This tank feeds the lift and tilt cylinders of an electric forklift. It stands on the truck's floor plate beside the pump, under a hatch. Datum: the floor plate, below the tank's centre; mm.

- Free space: x -155 to 240, y -165 to 140, up to z 470, including fittings that stand 47 above the tank.
- Within that space, two steel stops are welded to the floor plate and hold the tank between them. Their inner faces are at x -140 and 140; they are 8 thick and 60 high, and run from y -50 to 50. A steel strap with 30 mm bends crosses the tank's top from x -20 to 20, runs down both sides and is screwed to the floor plate.
- The cylinders draw 4.7 L at full lift. The pump moves 29 L/min and must never suck air.
- Three push-in fittings on top: breather, return filter and suction. Each has a 25 pipe in a rubber grommet for a 32 hole. Their heads are 50, 72 and 38 across.
- The return pipe reaches 298 below the tank's top, the suction pipe 353.
- Mineral oil, vibration, 0 to 40 °C; no corrosion.
- 120 a year.

HDPE resists oil, cannot rust into it, and takes vibration without seams that could crack. Rotational moulding makes the closed body in one piece with a simple tool, which suits 120 a year. It needs even walls and generous corners, so the wall is 5 mm and every edge has a 30 mm radius.

Outside, the tank is 274 x 230 x 390 mm and holds about 21.6 L. Filled with 18 L, the oil stands about 315 mm deep. A full lift draws 4.7 L over 575 cm², and the level drops 82 mm. The suction pipe ends 32 mm above the inner floor, so about 200 mm of oil still covers it. The return pipe stays covered too, and does not stir in air.

The three 32 mm holes are drilled in the flat top. Suction and return are 100 mm apart, which leaves 45 mm between their heads for hands. The breather sits at the other end. All three heads clear the strap.

The tank is 274 mm long, and its stops are 280 mm apart. A rotationally moulded length varies by about 1%, here 3 mm, and warm oil adds about 2 mm. A tank drawn 280 mm long could thus be 5 mm too long for its place; at 274 mm, the longest still has 1 mm to spare.

The model, in CadQuery:

```python
"""Oil tank."""

import cadquery as cq

TANK = (274, 230, 390)  # its stops are 280 apart: room for moulding tolerance and warm oil

TANK_W = 5


def tank_form(w):
    return (
        cq.Workplane("XY", origin=(0, 0, w))
        .box(TANK[0] - 2 * w, TANK[1] - 2 * w, TANK[2] - 2 * w, centered=(True, True, False))
        .edges()
        .fillet(30 - w)
    )


TANK_PORTS = [(-70, -50), (70, -45), (70, 55)]
PORT_D = 32

ports = (
    cq.Workplane("XY", origin=(0, 0, TANK[2] - 10))
    .pushPoints(TANK_PORTS)
    .circle(PORT_D / 2)
    .extrude(10)
)

result = tank_form(0).cut(tank_form(TANK_W)).cut(ports)
```
